A toy astronaut's belt buckle should look dark at rest and glow when the lamp behind it flashes. Take the body's upright axis and the buckle's mid-height as datum. The belt there is a band of 36.6 mm radius that widens upward by about 0.27 mm per mm, and the body's inside is at 34.5 mm. Two 2.5 mm holes go through it, 6 mm either side of the middle. Between them the tip of a 3 mm lamp stands 38 mm ahead of the axis, in a holder 5.8 mm wide that fills the opening.

Above the belt, chest panels leave 23.6 mm of width. The belt ends 4.9 mm under the datum, and below it a plate on the body curves back, to 31.1 mm radius at 8 mm under the datum and 30.55 mm at 8.8 mm. Children will pick at the buckle, and it must stay on under a 90 N pull. Yearly need: 200,000.

The lamp has to show through, so I use smoked polycarbonate, which is also tough enough for small pegs. The block is 22.6 mm wide and 17.6 mm high. Its vaulted face stands 40.8 mm ahead of the axis.

It is hollow behind, with a 1.9 mm front wall. The middle of the face is sunk by 0.7 mm inside a stepped frame, which leaves 1.2 mm for the light to pass and about 0.9 mm of air before the lamp.

Two 2.4 mm pegs go through the belt and are heat-staked inside to heads of 4.2 mm. That needs no screws. Each peg takes 45 N on about 4 mm², or 11 MPa, well within polycarbonate. The heads end 1 mm short of the lamp's holder. The pegs' roots are rounded by 0.3 mm.

The buckle's lower edge doesn't yet clear the plate under the belt. At 8.8 mm under the datum its back is cut at 30.42 mm radius and the plate is at 30.55 mm, so it bites in by 0.1 mm and keeps the buckle from seating. In `buckle_bed` the corner (27.5, 48) must become (27.9, 48), which cuts that edge at 30.65 mm and leaves 0.1 mm of play.

The model, in build123d:

```python
"""Buckle. Its pegs are heat-staked over the inside of the belt. The origin lies on the body's axis, 59.8 mm below the buckle's mid-height, and the front faces -Y."""

from bisect import bisect
from functools import cache
from itertools import accumulate
from math import copysign, cos, radians, sin, sqrt, tan
from build123d import *

X, Y, Z = Vector(1, 0, 0), Vector(0, 1, 0), Vector(0, 0, 1)
SIDES = (1, -1)  # left, right
FAR = 120
WALL = 1.8
ROOT_R = 0.6
DRAFT = 1
LEAST_DRAFT = 0.6
PEG_D = 2.4
HEAD = Vector(0, -3, 134)
HELMET_R = 47.5
CREST_R = 50.6
CREST_FOOT_X, CREST_TOP_X, CREST_FRONT, CREST_BACK = 17.5, 14.3, 25, 27
BELLY = Vector(0, 0, 72.4)
BELLY_R, CHEST_LEAN, NECK_Z = 36.5, 5, 103
BUCKLE_X, BUCKLE_Y, BUCKLE_Z, BUCKLE_H, BUCKLE_VAULT_R = 11.3, -40.8, 59.8, 17.6, 45
BUCKLE_FIELD = [(0, -9), (1.8, -9), (1.8, -6.6), (3.4, -5.2), (6.2, -4.8), (7.4, -3.4), (7.4, 3.4), (6.2, 4.8), (3.4, 5.2), (1.8, 6.6), (1.8, 9), (0, 9)]  # x, z
BUCKLE_TERRACE = [(0, -6.8), (5, -6.6), (7.8, -5.9), (8.8, -4.2), (8.8, 4.2), (7.8, 5.9), (5, 6.6), (0, 6.8)]  # x, z
BUCKLE_PEG_X = 6
STAKE_D, STAKE_Y = 4.2, -32.6  # the heads of the buckle's pegs, inside the belt
RING_Z, RING_R, RING_HOSE_R, RING_FRONT_Y = 106, 38.3, 5.3, -10.5
PACK_Y0 = 33
SHOULDER = Vector(38.7, 0, 88.3)
PAD_R, PAD_INNER_X, PAD_ROOT_X = 11.8, 36.3, 27.2


def outline(points):
    """A face through (u, v) corners; a third number is the radius of the arc that ends there, negative if it turns left."""
    edges = []
    for start, end in zip(points[-1:] + points[:-1], points):
        a, b = Vector(*start[:2]), Vector(*end[:2])
        if len(end) == 2:
            edges.append(Edge.make_line(a, b))
        else:
            rise = abs(end[2]) - sqrt(max(end[2] ** 2 - (b - a).length ** 2 / 4, 0))
            edges.append(Edge.make_three_point_arc(a, (a + b) / 2 + Z.cross(b - a).normalized() * copysign(rise, end[2]), b))
    face = Face(Wire(edges))
    return face if face.normal_at().Z > 0 else -face


def both_ways(half):
    """The corners of an outline that is symmetric about u = 0, from those of its right half."""
    other = [(-p[0], p[1], *q[2:]) for p, q in zip(half, half[1:] + [()])][::-1][half[-1][0] == 0:]
    return half + other if half[0][0] else half[1:] + other


def turned(points, axis=Axis.Z):
    """A solid of revolution from (radius, height) corners."""
    across = Y if abs(axis.direction.Z) > 0.9 else -Z + axis.direction * axis.direction.Z
    plane = Plane(axis.position, x_dir=across, z_dir=across.cross(axis.direction))
    return Solid.revolve(plane * outline(points), 360, axis)


def prism(points, plane, length, draft=0):
    """An outline drawn out along its plane's normal, or against it, and leaning in by the draft."""
    face = plane * outline(points)
    if not draft:
        return Solid.extrude(face, plane.z_dir * length)
    return Solid.extrude_taper(face if length > 0 else -face, plane.z_dir * length, draft)


def pin(at, way, d, length, draft=DRAFT):
    """A round peg or core pin that is d across where it starts; a negative draft widens it."""
    plane = Plane(at, z_dir=way)
    return Solid.make_cone(d / 2, d / 2 - length * tan(radians(draft)), length, plane) if draft else Solid.make_cylinder(d / 2, length, plane)


def slab(x=(-FAR, FAR), y=(-FAR, FAR), z=(-FAR, 2 * FAR)):
    (x0, x1), (y0, y1), (z0, z1) = sorted(x), sorted(y), sorted(z)
    return Solid.make_box(x1 - x0, y1 - y0, z1 - z0, Plane((x0, y0, z0)))


def rectangle(u0, u1, v0, v1):
    return [(u0, v0), (u1, v0), (u1, v1), (u0, v1)]


def ball(centre, r, poles=X):
    return turned([(0, -r), (r, 0, -r), (0, r, -r)], Axis(centre, poles))


def pair(shape):
    return [shape, shape.mirror(Plane.YZ)]


def on_ball(r, x):
    return sqrt(r * r - x * x)


def oval(plane, u0, u1, v0, v1, fullness=2.0, widest=None):
    """A closed curve between those limits; fullness 2 is an ellipse, 3 is nearly a rounded box."""
    u, v = (u0 + u1) / 2, (v0 + v1) / 2 if widest is None else widest
    power = lambda t: copysign(abs(t) ** (2 / fullness), t)
    turns = [radians(a) for a in range(90, 450, 1)]
    fine = [Vector(u + (u1 - u) * power(cos(t)), v + (v1 - v if sin(t) > 0 else v - v0) * power(sin(t))) for t in turns]
    run = [0, *accumulate((b - a).length for a, b in zip(fine, fine[1:] + fine[:1]))]
    spots = [(bisect(run, s := run[-1] * k / 20) - 1, s) for k in range(20)]
    points = [fine[i] + (fine[i + 1] - fine[i]) * ((s - run[i]) / (run[i + 1] - run[i])) for i, s in spots]
    points = [plane.from_local_coords(p) for p in points]
    slopes = [((points[k - 19] - points[k - 1]) * 8 - points[k - 18] + points[k - 2]) / 12 for k in range(20)]
    return Wire([Edge.make_spline(points, slopes, periodic=True, parameters=list(range(21)), scale=False)])


EAR_AXIS = Axis(HEAD, X)


def trunk(grow=0.0, waist=()):
    """The round belly and the tapering chest; waist is a band of (radius, z) corners, whose ends are given by z alone."""
    r, lean = BELLY_R + grow, radians(CHEST_LEAN)
    knee_r, knee_z = r * cos(lean), BELLY.Z + r * sin(lean)
    band = [(on_ball(r, BELLY.Z - waist[0]), waist[0], -r), *waist[1:-1], (on_ball(r, BELLY.Z - waist[-1]), waist[-1])] if waist else []
    return turned([(0, BELLY.Z - r), *band, (knee_r, knee_z, -r), (knee_r - (NECK_Z - knee_z) * tan(lean), NECK_Z), (0, NECK_Z)])


def neck_ring(grow=0.0):
    r = RING_HOSE_R + grow
    dr, dz = r * sin(radians(15)), r * cos(radians(15))
    ring = turned([(0, RING_Z - dz - 2), (RING_R - 7, RING_Z - dz - 2), (RING_R + dr, RING_Z - dz), (RING_R + dr, RING_Z + dz, -r), (RING_R - 7, RING_Z + dz + 2), (0, RING_Z + dz + 2)], Axis((0, HEAD.Y, 0), Z))
    return ring & slab(y=(RING_FRONT_Y - grow, FAR))


def crest(grow=0.0):
    r, low, top, foot = CREST_R + grow, HELMET_R - 3 + grow, CREST_TOP_X + grow / 2, 2 * CREST_FOOT_X - CREST_TOP_X + grow / 2
    ridge = turned([(0, -foot), (on_ball(low, foot), -foot), (on_ball(r, top), -top), (on_ball(r, top), top, -r), (on_ball(low, foot), foot), (0, foot)], EAR_AXIS)
    front, back = -CREST_FRONT - grow, CREST_BACK + grow
    plan = both_ways([(0, front), (CREST_TOP_X - 1 + grow, front + 1.5), (CREST_FOOT_X + 5, front + 15), (CREST_FOOT_X + 5, back - 15), (CREST_TOP_X - 1 + grow, back - 1.5), (0, back)])
    return ridge & prism(plan, Plane(HEAD + Z * 34), 20)


def roofed(r, centre, x0, x1):
    """A drum about X whose two ends lean in, fore and aft of its axis."""
    fall = r * tan(radians(1.5)) * 2
    ends = prism([(x0, 0), (x0 + fall, -2 * r), (x1 - fall, -2 * r), (x1, 0), (x1 - fall, 2 * r), (x0 + fall, 2 * r)], Plane((0, centre.Y, centre.Z - 2 * r)), 4 * r)
    return pin((x0 - 1, centre.Y, centre.Z), X, 2 * r, x1 - x0 + 2, 0) & ends


@cache
def room(grow=0.0):
    """The inside of the body, or a surface that far into its wall."""
    inset = grow - WALL
    with BuildPart() as inside:
        add(trunk(inset, [56 - grow * 0.4, (33.9 + grow, 57.6 - grow / 2), (35.4 + grow, 63 + grow / 3), 63.9 + grow * 0.8]))
        add(slab(y=(PACK_Y0 + inset, FAR)), mode=Mode.SUBTRACT)
        add(ball(HEAD, HELMET_R + inset))
        ridge, ring = crest(inset), neck_ring(inset)
        add(ridge if grow else ridge.fillet(WALL / 2, [edge for edge in ridge.edges() if (edge @ 0.5).Z > HEAD.Z + 35 and abs((edge @ 0.5).X) < CREST_FOOT_X]))
        add(ring if grow else ring.fillet(ROOT_R, ring.faces().sort_by(Axis.Y)[0].edges()))
        add(pair(roofed(PAD_R + inset, SHOULDER, PAD_ROOT_X - 4, PAD_INNER_X + grow)))
    return inside.part


def buckle_vault(inset):
    return pin((0, BUCKLE_Y + BUCKLE_VAULT_R, BUCKLE_Z - 12), Z, 2 * (BUCKLE_VAULT_R - inset), 24, 0)


def buckle_body(inset=0.0):
    """A barrel-shaped block with a bevel and a vaulted face."""
    rows = [(10.8, inset), (2.3, inset + 0.3), (-0.2, inset + 1.9)]
    block = Solid.make_loft([oval(Plane.XZ.offset(-BUCKLE_Y - depth), less - BUCKLE_X, BUCKLE_X - less, BUCKLE_Z - BUCKLE_H / 2 + less, BUCKLE_Z + BUCKLE_H / 2 - less, 3.5) for depth, less in rows], ruled=True)
    return block & buckle_vault(inset)


def buckle_bed():
    """The belt and the plates that the buckle lies on."""
    return turned([(0, 48), (27.5, 48), (34.5, 55.2), (35.6, 55.6), (37.8, 63.9), (36.9, 64.7), (37.7, 71), (0, 71)])


def buckle_lens(peg_y):
    """The buckle with plain pegs that end there."""
    face = Plane((0, BUCKLE_Y - 1, BUCKLE_Z), x_dir=X, z_dir=-Y)
    with BuildPart() as buckle:
        add(buckle_body())
        # The frame is two stepped brackets round a sunk plate
        add(prism(both_ways(BUCKLE_TERRACE), face, -6) - buckle_vault(0.35), mode=Mode.SUBTRACT)
        add(prism(both_ways(BUCKLE_FIELD), face, -6) - buckle_vault(0.7), mode=Mode.SUBTRACT)
        add([prism(rectangle(-1.8, 1.8, s * (BUCKLE_H / 2 - 1.1), s * BUCKLE_H), face, -12, DRAFT) for s in SIDES], mode=Mode.SUBTRACT)
        add([buckle_body(1.9), buckle_bed()], mode=Mode.SUBTRACT)
        root_y = BUCKLE_Y + 1.5
        add([pin((s * BUCKLE_PEG_X, root_y, BUCKLE_Z), Y, PEG_D, peg_y - root_y, LEAST_DRAFT) for s in SIDES])
        fillet(buckle.edges(Select.NEW), ROOT_R / 2)
    return buckle.part


with BuildPart() as buckle:
    add(buckle_lens(STAKE_Y))
    add([pin((s * BUCKLE_PEG_X, STAKE_Y, BUCKLE_Z), -Y, STAKE_D, 3, 0) & room() for s in SIDES])

result = buckle.part
```
